Our wheeled robot gets light on its rear drive wheels when its loaded arms reach forward. I need ballast under the base plate, one piece on each side, at least 4.5 kg apiece.

Take as datum the point on the plate's underside below the column's axis. On each side the 10 mm steel plate has two M8 threads, 77 mm out from the centre line, 10 and 130 mm ahead of the datum. The room runs from 40 to 130 mm out, from 210 mm ahead to 60 mm behind, and 65 mm down. Inside it lies a cable opening, in front the castors swing, and below is the floor. The threads go right through the plate, and the lithium battery stands on top of it, over the rear ones: no screw may come through.

The piece carries only its own weight and the jolts of old concrete. It lives close to a floor that gets mopped. We build 40 robots, so 80 pieces a year.

At least 4.5 kg in a space 65 high calls for a dense, cheap material, and plain mild steel is enough. A block of 70 × 190 × 50 weighs 5.2 kg: 665 cm³ less two holes, at 7.85 g/cm³.

The section is a flat bar's, so the piece needs one saw cut to length and two drilled holes, with no milling. The 9 mm holes lie 60 on either side of the middle, which makes the block symmetrical: it fits left or right, either way round. Hung from its threads, it reaches from 42 to 112 out and from 165 ahead to 25 behind, clear of opening and castors. It stays 15 inside the height limit, which leaves room for flat washers and screw heads.

M8 × 60 screws pass up through a 1.6 mm washer and the full 50, and 8.4 into the plate. They end 1.6 below the battery, so the washer must not be left out, nor a longer screw put in. Powder coating keeps the mop water off the steel.

The part in CadQuery (millimetres):

```python
"""Counterweight. Two hang under the chassis. With the battery, they keep the drive wheels down when loaded arms reach forward.
Drawn about the block's own middle, which hangs 77 out from the datum, 70 ahead of it and 25 below it; Z is up, and Y runs along the robot."""

import cadquery as cq

COUNTERWEIGHT = (70, 190, 50)
COUNTERWEIGHT_BOLT_Y = 60
METRIC = {2: (0.4, 2.4, 3.8, 1.5), 3: (0.5, 3.4, 5.5, 2.5), 4: (0.7, 4.5, 7, 3), 5: (0.8, 5.5, 8.5, 4), 6: (1, 6.6, 10, 5), 8: (1.25, 9, 13, 6), 10: (1.5, 11, 16, 8)}
CLEAR = {size: row[1] for size, row in METRIC.items()}

result = (
    cq.Workplane("XY")
    .box(*COUNTERWEIGHT)
    .faces(">Z")
    .workplane(origin=(0, 0, 0))
    .pushPoints([(0, side * COUNTERWEIGHT_BOLT_Y) for side in (1, -1)])
    .hole(CLEAR[8])
)
```
